Closes a stairlift gearbox and carries the whole drive on the carriage plate. 5,000 a year, indoors, greased inside.

Datum: output axis at the joint face; z toward the plate, x right and y up seen from there (mm).

- Plate: M10 screws at radius 42.5, at 90°, 225° and 315°; z = 39.5. Nothing else may touch it.
- Output bearing, 47 outside: z 18.5 to 30.5, with 0.3 end play.
- Layshaft bearing, 35 outside, at (-58, 11): z 4 to 15, plus a 0.3 shim.
- Output gear: 97.3 across to z = 3, its hub 46 across to z = 14.5.
- Case threads M5: radius 56 at 0°, 245°, 300°; radius 58.5 at 57°; (-78, -46.5), (-62, 46.5), (-23.5, 59).
- Dowels, 4: radius 60.5 at 81°; (-45, -49.5).
- Joint outline, as on the case: radius 55 round the output axis and 34.5 round the layshaft, flat at x = -87 and y = -55; on top radius 66 from 49° to 90°, then level to x = -70.5; ears of radius 5.8 round the three threads at radius 56.
- Motor flange, beside the cover: its face at x = -88.5, up to z = 33.5, hollowed to radius 36.6 round the layshaft.
- Peak load: 3.4 kN across the output axis at z = -81.5.

The peak load acts 121 mm from the plate, so it tips the cover with 410 N m. The two lower screws are 60 mm apart, and each may see 6.8 kN. That decides the shape.

I die-cast it in A380, because posts, hubs and ribs then come in one shot. Each post is 19.5 mm across at its face and widens toward its root. Its M10 thread engages over 16 mm, which keeps shear from that load under 30 MPa. The flat roof is 5 mm thick. Two posts run on inside as cored bosses, each tied by two 4 mm ribs to the bosses at the wall; the ribs stop 2 mm above the gear. Coring keeps the metal there from becoming a thick lump that would shrink and leave pores.

Bearing seats, joint face, post faces and threads are machined and masked from the black paint. The output bearing's seat is 12.3 mm deep for its end play.

CAD program (FreeCAD, mm):

```python
"""Gear cover. The origin lies on the motor axis; the brief's datum is at (101, 20, 18.5) here, and the axes point the same way."""

import math
import FreeCAD as App
import Part
from FreeCAD import Vector

STOCK, CORE_STOCK = 0.5, 0.8  # on cast faces and in cored seats that are machined
LEAD_IN = 0.5
DRAFT = 1
CORE_DRAFT = 2
WALL, FLOOR, RIB = 4, 3.5, 3
EDGE_R, BLEND_R = 1, 1.5
PITCH = {3: 0.5, 4: 0.7, 5: 0.8, 8: 1.25, 10: 1.5, 16: 1.5, 20: 1.5}
DRILL_POINT = 140
LAY, OUT = (43, 31), (101, 20)
MESH_LINE = math.degrees(math.atan2(OUT[1] - LAY[1], OUT[0] - LAY[0]))
PINION_BEARING, PINION_BEARING_Z = (15, 35, 11), 22.5  # 6202: 2.8 kN at the peak torque, static rating 3.75
CAP_BEARING, CAP_BEARING_Z = (25, 47, 12), 37  # 6005
END_FLOAT = 0.3  # of the output shaft
PINION_SHIM = (25, PINION_BEARING[1], 0.3)
PINION_SEAT_L = PINION_BEARING[2] + PINION_SHIM[2]
NOSE_R, BELLY_R, HEEL_X, HEEL_R, WAIST_R = 34.5, 55, 14, 6, 20
BROW_R, BROW_X, BROW_END, BROW_ROOT_R = 66, 30.5, 49, 36
BROW_END_WALL = 8  # takes in the screw bosses
COVER_FACE = 18.5  # metal to metal, with anaerobic flange sealant


def polar(r, angle, about=(0, 0)):
    return about[0] + r * math.cos(math.radians(angle)), about[1] + r * math.sin(math.radians(angle))


BROW_SCREW_ANGLE, BROW_DOWEL_ANGLE = 57, 81
POCKET_SCREWS = [(23, -26.5), (39, 66.5), (77.5, 79), polar(58.5, BROW_SCREW_ANGLE, OUT)]
BELLY_SCREW_R, BELLY_SCREW_ANGLES, BELLY_EAR_R, BELLY_SCREW_FLOOR = 56, (0, 300, 245), 5.5, 26
BELLY_SCREWS = [polar(BELLY_SCREW_R, angle, OUT) for angle in BELLY_SCREW_ANGLES]
COVER_SCREWS = [*POCKET_SCREWS, *BELLY_SCREWS]
COVER_HOLE_D = 5.5
SCREW_BOSS_R = 4.8
DOWELS = [polar(60.5, BROW_DOWEL_ANGLE, OUT), (56, -29.5)]
DOWEL_DEPTH = 6.5
DOWEL_PILOT = 3.8
DOWEL_SLIP_D = 4.02
COVER_TOP, BEVEL_Z, BEVEL_R = 36, 25.5, 57
COVER_ROOF = 5  # the flat round the drum leads the rider's load from the walls to the posts
DRUM_TOP, DRUM_R, DRUM_FOOT_R, FOOT_BLEND = 45, 50, 53, 0.8
CAP_TOP, CAP_R, CAP_FOOT_R = 53, 27, 29.5
BOSS_TOP, BOSS_R = 37.5, 12
POST_TOP, POST_D, POST_CIRCLE_R, POST_ANGLES, POST_DRAFT, POST_BLEND = 58, 19.5, 42.5, (90, 225, 315), 3, 4
POST_THREAD, POST_THREAD_L, POST_RECESS_D, POST_RECESS_L = 10, 18, 11, 2
POST_ROOT_BLENDS = (2, POST_BLEND)  # where the first two posts stand out of the drum onto the flat
POST_FOOT, POST_FOOT_R, POST_PIN_R = 32, 9, 3.3
POSTS = [polar(POST_CIRCLE_R, angle, OUT) for angle in POST_ANGLES]
STAYS = {POSTS[0]: POCKET_SCREWS[2:], POSTS[1]: (BELLY_SCREWS[2], DOWELS[1])}
STAY_W, STAY_EDGE, STAY_CORE_R = 4, 23.5, 5.2
POCKET_D, POCKET_FLOORS, POCKET_WALL = 10.4, (28.5, 28.5, 27.5, 27.5), 2.8
NOTCH_R, NOTCH_CENTRE, NOTCH_FLOOR = 9.8, 47, 29
CAP_HUB_R, PINION_HUB_R, CAP_RELIEF_R, PINION_RELIEF_R = 28, 21, 19, 11.5
DRUM_RIB_ANGLES = (45, 130, 195, 270)


def lean(height, angle=DRAFT):
    return abs(height) * math.tan(math.radians(angle))


def loop(stops):
    """A closed wire through points (point,) and arcs (start, middle, end), joined by lines."""
    edges = []
    for stop, following in zip(stops, stops[1:] + stops[:1]):
        if len(stop) == 3:
            edges.append(Part.Arc(*stop).toShape())
        if stop[-1].distanceToPoint(following[0]) > 1e-6:
            edges.append(Part.LineSegment(stop[-1], following[0]).toShape())
    return Part.Wire(edges)


def level_loop(z, *arcs):
    """A closed level wire of arcs (radius, centre, angles), joined by lines."""
    return loop([[Vector(*polar(r, angle, centre), z) for angle in angles] for r, centre, angles in arcs])


def outline(corners, at=(0, 0), angle=0):
    """An upright face through corners (u, v) or (u, v, radius), in the plane of (radius, height) through a point."""
    points = [Vector(*polar(corner[0], angle, at), corner[1]) for corner in corners]
    stops = []
    for i, (point, corner) in enumerate(zip(points, corners)):
        radius = corner[2] if len(corner) > 2 else 0
        if radius:
            back = (points[i - 1] - point).normalize()
            ahead = (points[(i + 1) % len(points)] - point).normalize()
            half = back.getAngle(ahead) / 2
            inward = (back + ahead).normalize()
            reach = radius / math.tan(half)
            stops.append((point + back * reach, point + inward * (radius / math.sin(half) - radius), point + ahead * reach))
        else:
            stops.append((point,))
    return Part.Face(loop(stops))


def turned(corners, at=(0, 0)):
    """Revolves a profile of (radius, height) about the upright through a point."""
    return outline(corners, at, 200).revolve(Vector(*at, 0), Vector(0, 0, 1), 360)


def peg(r, tip, root, at=(0, 0), draft=CORE_DRAFT, corner=0):
    """A cast boss or cored hole of radius r at its tip, growing toward its root."""
    return turned([(0, tip), (r, tip, corner), (r + lean(root - tip, draft), root), (0, root)], at)


def rib(corners, at, angle, width=RIB):
    """A radial rib with drafted flanks; its first corner lies at its root."""
    root = corners[0][1]
    tip = max((corner[1] for corner in corners), key=lambda z: abs(z - root))
    tip += math.copysign(1, tip - root)
    foot = width / 2 + lean(tip - root, CORE_DRAFT)
    along, across = Vector(*polar(1, angle), 0), Vector(*polar(1, angle + 90), 0)
    blade = outline(corners, at, angle).translated(across * -width).extrude(across * (2 * width))
    flanks = outline([(-foot, root), (foot, root), (width / 2, tip), (-width / 2, tip)], at, angle + 90)
    return blade.common(flanks.translated(along * (-2 * BROW_R)).extrude(along * (4 * BROW_R)))


def seat(d, mouth, floor, at=(0, 0)):
    """A bored seat with its lead-in."""
    inward = math.copysign(LEAD_IN, floor - mouth)
    return turned([(0, mouth), (d / 2 + LEAD_IN, mouth), (d / 2, mouth + inward), (d / 2, floor), (0, floor)], at)


def drill_end(d, mouth, end, pilot=None):
    """Pilot size, shoulder and tip of the drilled hole under a thread or a reamed length."""
    inward, past = math.copysign(1, end - mouth), 1 if pilot else 2 * PITCH[d]
    pilot = pilot or d - PITCH[d]
    return pilot, end + inward * past, end + inward * (past + lean(pilot / 2, 90 - DRILL_POINT / 2))


def blind_hole(d, mouth, end, at, pilot=None):
    """A tapped hole, or with a pilot size a reamed one."""
    pilot, shoulder, tip = drill_end(d, mouth, end, pilot)
    return turned([(0, mouth), (d / 2, mouth), (d / 2, end), (pilot / 2, end), (pilot / 2, shoulder), (0, tip)], at)


def edges_at(shape, z):
    return [e for e in shape.Edges if abs(e.CenterOfMass.z - z) < 0.01]


def under(shape, point, normal):
    """The part of a shape on the back of a plane."""
    size = 4 * OUT[0]
    box = Part.makeBox(size, size, size, Vector(-size / 2, -size / 2, 0))
    place = App.Placement(point, App.Rotation(Vector(0, 0, 1), normal))
    return shape.cut(box.transformed(place.toMatrix()))


def gearbox_plan(z, inset=0, waist=WAIST_R):
    """The belly round the output gear, the heel under the worm and the nose round the worm wheel."""
    left, bottom = HEEL_X + inset, OUT[1] - BELLY_R + inset
    belly, nose, heel = BELLY_R - inset, NOSE_R - inset, HEEL_R - inset
    # a straight line touches nose and belly, inside the brow
    top = MESH_LINE + math.degrees(math.acos((NOSE_R - BELLY_R) / math.hypot(OUT[0] - LAY[0], OUT[1] - LAY[1])))
    hollow = (left - waist, LAY[1] - math.sqrt((nose + waist) ** 2 - (LAY[0] - left + waist) ** 2))
    turn = math.degrees(math.atan2(LAY[1] - hollow[1], LAY[0] - hollow[0]))
    return level_loop(
        z,
        (heel, (left + heel, bottom + heel), (180, 225, 270)),
        (belly, OUT, (-90, 0, top)),
        (nose, LAY, (top, 180, 180 + turn)),
        (waist, hollow, (turn, turn / 2, 0)),
    )


def brow(section, inset=0, end_bevel=False):
    """The raised top of the gearbox: a section run along the top and round the output axis, its ends drafted from its first corner."""
    z = section[0][1]
    slope = lean(1, CORE_DRAFT if inset else DRAFT)
    end = Vector(*polar(1, BROW_END - 90), 0)
    centre = Vector(*OUT, z)
    face = outline(section, OUT, 90)
    part = face.extrude(Vector(BROW_X - OUT[0] - 1, 0, 0))
    part = part.fuse(face.revolve(centre, Vector(0, 0, -1), 92 - BROW_END)).removeSplitter()
    part = under(part, Vector(BROW_X + inset, 0, z), Vector(-1, 0, slope))
    part = under(part, centre - end * inset, end + Vector(0, 0, slope))
    if end_bevel:
        part = under(part, Vector(*OUT, BEVEL_Z), end + Vector(0, 0, 1))
    if not inset:
        rim = min(part.Faces, key=lambda f: f.CenterOfMass.x).Edges
        part = part.makeFillet(0.8 * EDGE_R, [e for e in rim if abs(e.CenterOfMass.z - z) > 1 and e.CenterOfMass.y > OUT[1] + BROW_ROOT_R + 1])
    return part


def slot(z, r, near, far, angle):
    """A slot that runs outward from the output axis, between two end centres."""
    return level_loop(
        z,
        (r, polar(near, angle, OUT), (angle + 90, angle + 180, angle + 270)),
        (r, polar(far, angle, OUT), (angle - 90, angle, angle + 90)),
    )


def notch(grow=0):
    """The bay in the drum, over the fifth screw."""
    floor = NOTCH_FLOOR - grow
    r = NOTCH_R + grow + lean(CAP_TOP - NOTCH_FLOOR, CORE_DRAFT)
    ends = NOTCH_CENTRE, NOTCH_CENTRE + 2 * NOTCH_R
    mouth = slot(CAP_TOP, r, *ends, 0)
    bottom = slot(floor, r - lean(CAP_TOP - floor, CORE_DRAFT), *ends, 0)
    bay = Part.makeLoft([bottom, mouth], True, True)
    return bay.makeFillet(EDGE_R + grow / 2, edges_at(bay, floor))


def screw_bay(angle):
    """The scallop in the cover's side that takes the head of a belly screw"""
    ends = BELLY_SCREW_R, BELLY_SCREW_R + POCKET_D
    bottom = slot(BELLY_SCREW_FLOOR, POCKET_D / 2, *ends, angle)
    mouth = slot(CAP_TOP, POCKET_D / 2 + lean(CAP_TOP - BELLY_SCREW_FLOOR), *ends, angle)
    return Part.makeLoft([bottom, mouth], True, True)


def cover_skin():
    """The outside of the cover, solid."""
    base = COVER_FACE - STOCK
    drum_slope = (DRUM_FOOT_R - DRUM_R) / (DRUM_TOP - COVER_TOP)

    inner, outer = CAP_R - 0.5, POST_CIRCLE_R - POST_D / 2 + 1
    post_rib = rib([(inner, DRUM_TOP - 1), (outer, DRUM_TOP - 1), (outer, POST_TOP - 1.5), (inner, CAP_TOP - 2)], (0, 0), 0)
    post_rib = post_rib.makeFillet(EDGE_R, [e for e in post_rib.Edges if e.BoundBox.XLength > 5 and e.BoundBox.ZLength > 5])

    drum = Part.makeCylinder(2 * OUT[0], DRUM_TOP - COVER_TOP, Vector(0, 0, COVER_TOP))
    for at in POSTS:
        drum = drum.fuse(peg(POST_D / 2, POST_TOP, COVER_TOP, at, draft=POST_DRAFT))
    drum = drum.removeSplitter()
    drum = drum.makeFillet(POST_BLEND, [e for e in edges_at(drum, DRUM_TOP) if type(e.Curve) is Part.Circle and e.Curve.Radius < POST_D])
    drum = drum.common(turned([(0, COVER_TOP), (DRUM_FOOT_R, COVER_TOP), (DRUM_R - drum_slope * (CAP_TOP - DRUM_TOP), CAP_TOP), (0, CAP_TOP)], OUT))
    side = max([f for f in drum.Faces if type(f.Surface) is Part.Cone], key=lambda f: f.Area)
    drum = drum.makeFillet(EDGE_R, [e for e in side.Edges if DRUM_TOP - 0.1 < e.CenterOfMass.z < CAP_TOP - 0.1])
    for at in POSTS:
        drum = drum.fuse(peg(POST_D / 2, POST_TOP + STOCK, COVER_TOP, at, draft=POST_DRAFT + 0.2))
    drum = drum.fuse(turned([(0, DRUM_TOP - 1), (CAP_FOOT_R + 4, DRUM_TOP - 1), (CAP_FOOT_R, DRUM_TOP, 2), (CAP_R, CAP_TOP, EDGE_R), (0, CAP_TOP)], OUT))
    for angle in POST_ANGLES:
        drum = drum.fuse(post_rib.rotated(Vector(0, 0, 0), Vector(0, 0, 1), angle).translated(Vector(*OUT, 0)))
    drum = drum.removeSplitter()

    draft = lean(COVER_TOP - base)
    skin = Part.makeLoft([gearbox_plan(base), gearbox_plan(COVER_TOP, draft, WAIST_R + draft)], True, True)
    skin = skin.makeFillet(EDGE_R, edges_at(skin, COVER_TOP))
    skin = skin.fuse(brow([(BROW_ROOT_R, base), (BROW_R, base), (BROW_R - lean(BEVEL_Z - base, CORE_DRAFT), BEVEL_Z, EDGE_R), (BEVEL_R, COVER_TOP, EDGE_R), (BROW_ROOT_R, COVER_TOP)], end_bevel=True))
    skin = skin.removeSplitter()
    skin = skin.fuse(drum)
    foot, toe = DRUM_FOOT_R + 0.02, DRUM_FOOT_R + 0.8 * FOOT_BLEND
    skin = skin.fuse(turned([(DRUM_R, COVER_TOP - 1), (toe, COVER_TOP - 1), (toe, COVER_TOP), (foot, COVER_TOP, FOOT_BLEND), (foot - 0.6, COVER_TOP + 1.2), (DRUM_R, COVER_TOP + 1.2)], OUT))
    skin = skin.fuse(turned([(0, COVER_TOP - 1), (BOSS_R + 2, COVER_TOP - 1), (BOSS_R + 2, COVER_TOP), (BOSS_R + 0.4, COVER_TOP, FOOT_BLEND), (BOSS_R, BOSS_TOP, EDGE_R), (0, BOSS_TOP)], LAY))
    root = POST_D / 2 + lean(POST_TOP + STOCK - COVER_TOP, POST_DRAFT + 0.2) + 0.05
    for at, blend in zip(POSTS, POST_ROOT_BLENDS):
        top = COVER_TOP + blend + 1
        skin = skin.fuse(turned([(0, COVER_TOP - 1), (root + blend, COVER_TOP - 1), (root + blend, COVER_TOP), (root, COVER_TOP, blend), (root - 0.5, top), (0, top)], at))
    skin = skin.removeSplitter()
    for at, angle in zip(BELLY_SCREWS, BELLY_SCREW_ANGLES):
        skin = skin.cut(screw_bay(angle))
        skin = skin.fuse(peg(BELLY_EAR_R, BELLY_SCREW_FLOOR, base, at))
    skin = skin.removeSplitter()
    skin = skin.cut(notch())
    for at, floor in zip(POCKET_SCREWS, POCKET_FLOORS):
        skin = skin.cut(peg(POCKET_D / 2, floor, COVER_TOP + 1, at))
    for at in POSTS:
        skin = skin.cut(peg(POST_PIN_R, POST_TOP - POST_THREAD_L - 2.5, POST_TOP + 1, at))
    return skin


def cover_room():
    """The inside of the cover as cast"""
    base, roof, drum_roof = COVER_FACE - STOCK, COVER_TOP - COVER_ROOF, DRUM_TOP - FLOOR
    lay_floor, cap_floor = PINION_BEARING_Z + PINION_BEARING[2], CAP_BEARING_Z + CAP_BEARING[2]
    draft = lean(roof - base, CORE_DRAFT)
    room = Part.makeLoft([gearbox_plan(base, WALL), gearbox_plan(roof, WALL + draft, WAIST_R + draft)], True, True)
    room = room.makeFillet(EDGE_R, edges_at(room, roof))
    room = room.fuse(brow([(BROW_ROOT_R, base), (BROW_R - 5, base), (BROW_R - 5.3, BEVEL_Z, 2), (BEVEL_R - 2, roof, 2), (BROW_ROOT_R, roof)], BROW_END_WALL))
    room = room.removeSplitter()
    hub = [(CAP_HUB_R + 0.3, drum_roof, BLEND_R), (CAP_HUB_R, CAP_BEARING_Z), (0, CAP_BEARING_Z)]
    room = room.fuse(turned([(0, roof), (DRUM_FOOT_R - WALL, roof), (DRUM_R - FLOOR, drum_roof, BLEND_R), *hub], OUT))
    room = room.removeSplitter()
    for angle in DRUM_RIB_ANGLES:
        room = room.cut(rib([(CAP_HUB_R - 1, DRUM_TOP), (DRUM_R, DRUM_TOP), (DRUM_R, roof + 1), (CAP_HUB_R - 1, CAP_BEARING_Z + 1)], OUT, angle))
    room = room.cut(peg(PINION_HUB_R, PINION_BEARING_Z, DRUM_TOP, LAY))
    for at in POSTS:
        room = room.cut(peg(POST_FOOT_R, STAY_EDGE if at in STAYS else POST_FOOT, DRUM_TOP, at))
    for post, bosses in STAYS.items():
        for boss in bosses:
            way = Vector(*boss, 0) - Vector(*post, 0)
            stay = [(0, DRUM_TOP), (way.Length, DRUM_TOP), (way.Length, STAY_EDGE), (0, STAY_EDGE)]
            room = room.cut(rib(stay, post, math.degrees(math.atan2(way.y, way.x)), width=STAY_W))
        room = room.fuse(peg(STAY_CORE_R, POST_FOOT, base, post, corner=BLEND_R))
    for at in POCKET_SCREWS:
        room = room.cut(peg(POCKET_D / 2 + POCKET_WALL, base, COVER_TOP, at))
        room = room.fuse(peg(2, BEVEL_Z + 1, base, at))
    for at in BELLY_SCREWS:
        room = room.cut(peg(POCKET_D / 2 + POCKET_WALL, BELLY_SCREW_FLOOR - POCKET_WALL, DRUM_TOP, at))
    for at in (BELLY_SCREWS[2], *DOWELS):
        room = room.cut(peg(SCREW_BOSS_R, base, COVER_TOP, at))
    room = room.cut(notch(FLOOR))
    room = room.fuse(peg(PINION_BEARING[1] / 2 - CORE_STOCK, lay_floor - STOCK, base, LAY))
    room = room.fuse(peg(PINION_RELIEF_R, lay_floor + 1, base, LAY, corner=0.6))
    behind_seat = [(-5.5, roof - 1), (5.5, roof - 1), (5, drum_roof, BLEND_R), (-5, drum_roof, BLEND_R)]
    room = room.fuse(rib(behind_seat, polar(PINION_RELIEF_R + 1.7, MESH_LINE, LAY), MESH_LINE + 90, width=4))
    room = room.fuse(peg(CAP_BEARING[1] / 2 - CORE_STOCK, cap_floor - STOCK, base, OUT))
    room = room.fuse(peg(CAP_RELIEF_R, cap_floor + 1, base, OUT, corner=0.6))
    return room.removeSplitter()


cover = cover_skin().cut(cover_room())
cover = cover.common(Part.makeBox(4 * OUT[0], 4 * OUT[0], POST_TOP - COVER_FACE, Vector(-2 * OUT[0], -2 * OUT[0], COVER_FACE)))
cover = cover.cut(seat(PINION_BEARING[1], PINION_BEARING_Z, PINION_BEARING_Z + PINION_SEAT_L, LAY))
cover = cover.cut(seat(CAP_BEARING[1], CAP_BEARING_Z, CAP_BEARING_Z + CAP_BEARING[2] + END_FLOAT, OUT))
for at in COVER_SCREWS:
    cover = cover.cut(Part.makeCylinder(COVER_HOLE_D / 2, 2 * (COVER_TOP - COVER_FACE), Vector(*at, 2 * COVER_FACE - COVER_TOP)))
for at in DOWELS:
    cover = cover.cut(blind_hole(DOWEL_SLIP_D, COVER_FACE, COVER_FACE + DOWEL_DEPTH, at, pilot=DOWEL_PILOT))
    cover = cover.cut(seat(DOWEL_SLIP_D, COVER_FACE, COVER_FACE + 1, at))
for at in POSTS:
    cover = cover.cut(blind_hole(POST_THREAD, POST_TOP, POST_TOP - POST_THREAD_L, at))
    cover = cover.cut(Part.makeCylinder(POST_RECESS_D / 2, 2 * POST_RECESS_L, Vector(*at, POST_TOP - POST_RECESS_L)))

result = cover.removeSplitter()
Part.show(result)
```
